The beam is the backbone of a belt-driven linear axis: it lies flat on a bench and must leave 364 mm of stroke for a carriage 130 mm long, with a 3 mm buffer at each end. Measured from the middle of its underside, a guide rail 56 mm wide sits on top at 30 mm, located by a tongue 7.6 mm wide and 1.5 mm deep in the top slot and held by M5 screws that reach 7.5 mm below the top, through flat nuts 11.5 mm wide and 5 mm thick; a 16 mm belt returns lengthwise between 3.3 and 7.8 mm up; and two M8 bolts enter each end 22 mm either side and 23 mm up, with 9 mm locating shanks 8.4 mm deep and tips 22.9 mm deep. Each bolt is tightened to about 9.4 kN, the payload weighs 200 N, customers clamp brackets anywhere along both sides with hammer nuts for slot 8 of the 30 series, and 300 beams a year are needed for dry indoor use.

Carriage, stroke and buffers add up to 130 + 364 + 6 = 500 mm, which is the length. Everything else runs lengthwise, so an extrusion in 6063-T6 gives the slots, the belt channel and the hollows in one pass, and only the ends need machining.

The belt gets a channel 20 x 17 mm over a 2 mm floor, which leaves 2 mm on each side of it. The side slots open 8.2 mm wide between 2 mm lips, for the hammer nuts. The hidden top slot has a room 12 mm wide, so the rail's flat nuts slide in but can't turn.

The bolt holes are extruded at 6.8 mm, the tapping size for M8, so nobody has to drill them for the thread. Their mouths are bored and reamed to 9 mm for 9.5 mm, deeper than the shanks reach, and the thread runs to 26 mm, beyond the bolts' tips.

CAD program (CadQuery, mm):

```python
"""Beam."""

import cadquery as cq

LEAD_IN = 0.5  # chamfer at the mouths of the bolt holes
BEAM_L, BEAM_W, BEAM_H, BEAM_R = 500, 60, 30, 1
SLOT_W, SLOT_Z = 8.2, 10  # slot 8 of the 30 series: its hammer nuts go in anywhere along the sides
SLOT_LIP, SLOT_D = 2, 9
SIDE_ROOM_W, SIDE_ROOM_D = 16.5, 2.5  # beyond this depth behind the lips, the room narrows at 45 degrees
TOP_ROOM_W = 12  # for the rail's flat nuts
BEAM_WALL, DIE_R = 2, 0.5
RETURN_W, RETURN_H = 20, 17  # the belt's return channel
PORT_Y, PORT_Z = 22, 23  # core holes for the end blocks' bolts
PORT_D, PORT_REAM, PORT_TAP = 6.8, 9.5, 26  # the mouths are reamed H7 for the bolts' shanks
SIDE_VOID = [(12, 2.5), (21.5, 2.5), (18.5, 5.5), (18.5, 16), (15.5, 19), (15.5, 27.5), (8.5, 27.5), (8.5, 21.5), (12, 21.5)]
VOID_R = 1
BOLT = 8
SHANK_D = 9


def mirrored(points):
    """An outline from its half at +x."""
    return points + [(-x, y) for x, y in reversed(points)]


def beam_end():
    """The plane of the beam's section, at its -x end."""
    return cq.Workplane("YZ", origin=(-BEAM_L / 2, 0, 0))


def slot(points, angle, y, z):
    """A slot along the beam, turned about x, with its mouth at (y, z)."""
    bar = beam_end().polyline(mirrored(points)).close().extrude(BEAM_L)
    return bar.rotate((0, 0, 0), (1, 0, 0), angle).translate((0, y, z))


mouth, room, knee = [(SLOT_W / 2, 0), (SLOT_W / 2, SLOT_LIP)], SIDE_ROOM_W / 2, SLOT_LIP + SIDE_ROOM_D
side_slot = [*mouth, (room, SLOT_LIP), (room, knee), (room - (SLOT_D - knee), SLOT_D)]
top_slot = [*mouth, (TOP_ROOM_W / 2, SLOT_LIP), (TOP_ROOM_W / 2, SLOT_D)]

side_void = beam_end().polyline(SIDE_VOID).close().extrude(BEAM_L).edges("|X").fillet(VOID_R)
return_channel = (
    beam_end()
    .center(0, BEAM_WALL + RETURN_H / 2)
    .rect(RETURN_W, RETURN_H)
    .extrude(BEAM_L)
    .edges("|X")
    .fillet(VOID_R)
)
ports = beam_end().pushPoints([(-PORT_Y, PORT_Z), (PORT_Y, PORT_Z)]).circle(PORT_D / 2).extrude(BEAM_L)

beam = (
    cq.Workplane("XY")
    .box(BEAM_L, BEAM_W, BEAM_H, centered=(True, True, False))
    .cut(slot(side_slot, 90, BEAM_W / 2, SLOT_Z))
    .cut(slot(side_slot, -90, -BEAM_W / 2, SLOT_Z))
    .cut(slot(top_slot, 180, 0, BEAM_H))
    .edges("|X and (not ((<Y or >Y) and (<Z or >Z)))")
    .fillet(DIE_R)
    .edges("|X and ((<Y or >Y) and (<Z or >Z))")
    .fillet(BEAM_R)
    .cut(side_void)
    .cut(side_void.mirror("XZ"))
    .cut(return_channel)
    .cut(ports)
)

for end in ("<X", ">X"):
    beam = (
        beam.faces(end)
        .workplane(origin=(0, 0, PORT_Z))
        .pushPoints([(-PORT_Y, 0), (PORT_Y, 0)])
        .cskHole(SHANK_D, SHANK_D + 2 * LEAD_IN, 90, depth=PORT_REAM)
        .faces(end)
        .workplane(origin=(0, 0, PORT_Z))
        .pushPoints([(-PORT_Y, 0), (PORT_Y, 0)])
        .hole(BOLT, PORT_TAP)
    )

result = beam
```
